The crossed handles of small pliers turn on two short pivots, one in each side, with the space between them left open for wire.

All heights are from the outer face of the inner cheek:

- Inner cheek: 1.5 mm thick, below the datum, with a 5.0 mm hole. The pivot is fixed in it.
- Outer cheek: 1.5 mm thick, starting 0.16 mm above the datum (±0.1 mm), with a 6.0 mm hole. It must turn freely and not come off.
- Inside the fork, the pivot may project at most 1 mm beyond the inner cheek and be at most 7 mm across, to clear the wire and the jaws.
- Tools reach the inside only through the 6.43 mm between the two inner cheeks.
- Shear between the cheeks: up to 1,505 N.
- Exposed to sweat; oiled at assembly.
- Needed: 40,000 a year.

A shouldered rivet can be fixed in one cheek and leave the other free. I cold head it in C10C, soft enough to form a tail at assembly, and zinc plate it.

The 5.94 mm shoulder seats on the inner cheek and is 1.86 mm long. The outer cheek takes up 1.66 mm of that, so 0.2 mm stays free under the 7.4 mm head, or 0.1 mm at the cheek's upper limit.

The 4.94 mm shank passes through the inner cheek. Its tail has a 3.6 mm bore, so a thin anvil in the narrow fork has only a 0.67 mm wall to roll over. The finished tail is 6.2 mm across and 0.7 mm high, inside the room allowed.

The bore's pointed floor ends 0.46 mm short of the shoulder. The shear plane is therefore solid: 1,505 / 19.17 = 79 MPa. The soft shoulder will wear if it runs without oil.

CAD program (CadQuery, mm):

```python
"""Centre rivet."""

from math import asin, cos, radians, sin, tan
import cadquery as cq

sheet = 1.5
cross_play = 0.16  # between the cheeks at the crossing: room for the limits of step and strip, and for the zinc
step = sheet + cross_play  # the outer fork stands this far out at the crossing
head_rim = 0.3
hole_play = 0.06  # comes off the pins
centre_head, centre_head_high = 7.4, 1.3  # two short rivets leave the throat open
centre_shoulder, centre_shank, centre_tail, centre_tail_high = 6 - hole_play, 5 - hole_play, 6.2, 0.7
centre_bore, centre_lip = 3.6, 0.3  # the tail is hollow, so that a thin anvil can roll it over inside the fork
centre_seat = step + 0.2  # length of the shoulder, which leaves the outer cheek free
cone = tan(radians(30))  # slope of the bore's pointed floor
centre_floor = [(centre_bore / 2, -sheet), (0, cone * centre_bore / 2 - sheet)]


def centre_rivet_with(*tail):
    """z = 0 is the shoulder, which seats on the inner cheek and leaves the outer cheek free."""
    r, seat = centre_head / 2, centre_seat
    pole = seat + centre_head_high
    rise = centre_head_high - head_rim
    dome = (r**2 + rise**2) / (2 * rise)  # radius of the domed head
    half = asin(r / dome) / 2
    return (
        cq.Workplane("XZ")
        .moveTo(0, pole)
        .threePointArc((dome * sin(half), pole - dome * (1 - cos(half))), (r, seat + head_rim))
        .polyline(
            [(r, seat), (centre_shoulder / 2, seat), (centre_shoulder / 2, 0), (centre_shank / 2, 0), *tail],
            includeCurrent=True,
        )
        .close()
        .revolve(360, (0, 0, 0), (0, 1, 0))
    )


r, bore, end = centre_tail / 2, centre_bore / 2, -sheet - centre_tail_high

result = centre_rivet_with((centre_shank / 2, -sheet), (r, -sheet), (r, end + centre_lip), (r - centre_lip, end),
                           (bore + centre_lip, end), (bore, end + centre_lip), *centre_floor)
```
